A drone's folding propeller must be clamped to a plain 6 mm motor shaft that reaches 17 mm into this part from its rear face. Measured forward from that face, a loose clamping ring has a tapered bore, 11.6 mm wide at 2 mm and 8.4 mm at 10 mm, and its front face is at 12 mm. The blade carrier, with an 8.1 mm bore, follows from 12 to 24 mm, then a 1.6 mm washer and a plain M8 nut. A spinner is centred on the front end and held by an M3 screw on the axis. The motor gives up to 1.75 N m at 8,500 rpm and below, and thrust reaches 46 N. Annual quantity is 200.

The shaft has no flat or key, so friction must carry 1.75 N m at a radius of 3 mm. With a friction value of 0.15 that takes 3.9 kN of grip. The ring's taper, about 11° a side, produces it from roughly 1.4 kN of nut tension.

The body follows that taper and continues as an 8 mm stem with an M8 thread over its last 14 mm. A reamed 6 mm bore goes 20 mm deep, clear of the shaft's end. One 0.8 mm slit, 16 mm long, lets the two halves close.

Round the bore the stem's wall is only 1 mm. The nut's 1.4 kN on about 20 mm² is only 70 MPa, but a nut drawn up by feel to 10 N m pulls with about 6 kN (10 N m / (0.2 x 8 mm)), which is 300 MPa. 6061-T6 would yield at that, so I use 7075-T6.

Two flats, 6 mm across, at the front let a spanner hold the collet while the nut is tightened. The end is tapped M3 for the spinner. It is turned, then slit and flatted by milling.

The model, in FreeCAD:

```python
"""Collet."""

import FreeCAD as App
import Part
from FreeCAD import Vector

SHAFT_D = 6
COLLET_D = 8
COLLET_L = 38
COLLET_BORE = 20
SLIT = (0.8, 16)
COLLET = [(0, 0), (6, 0), (6, 1), (COLLET_D / 2, 11), (COLLET_D / 2, COLLET_L - 1), (3, COLLET_L), (0, COLLET_L)]
COLLET_FLATS = (6, 4)  # across, long: a spanner holds the collet while its nut is drawn up


def turned(profile):
    """A solid of revolution about z through (radius, z) points."""
    points = [Vector(r, 0, z) for r, z in profile]
    face = Part.Face(Part.makePolygon(points + points[:1]))
    return face.revolve(Vector(0, 0, 0), Vector(0, 0, 1), 360)


def rod(d, z0, z1, x=0.0, y=0.0):
    return Part.makeCylinder(d / 2, z1 - z0, Vector(x, y, z0))


collet = turned(COLLET)
for tool in [rod(SHAFT_D, 0, COLLET_BORE), rod(3, COLLET_L - 7, COLLET_L), rod(2.5, COLLET_L - 10, COLLET_L)]:  # motor shaft; M3
    collet = collet.cut(tool)
collet = collet.cut(Part.makeBox(20, SLIT[0], 2 * SLIT[1], Vector(-10, -SLIT[0] / 2, -SLIT[1])))
for y in (-COLLET_FLATS[0] / 2 - COLLET_D, COLLET_FLATS[0] / 2):
    corner = Vector(-COLLET_D / 2, y, COLLET_L - COLLET_FLATS[1])
    collet = collet.cut(Part.makeBox(COLLET_D, COLLET_D, 2 * COLLET_FLATS[1], corner))

result = collet.removeSplitter()
Part.show(result)
```
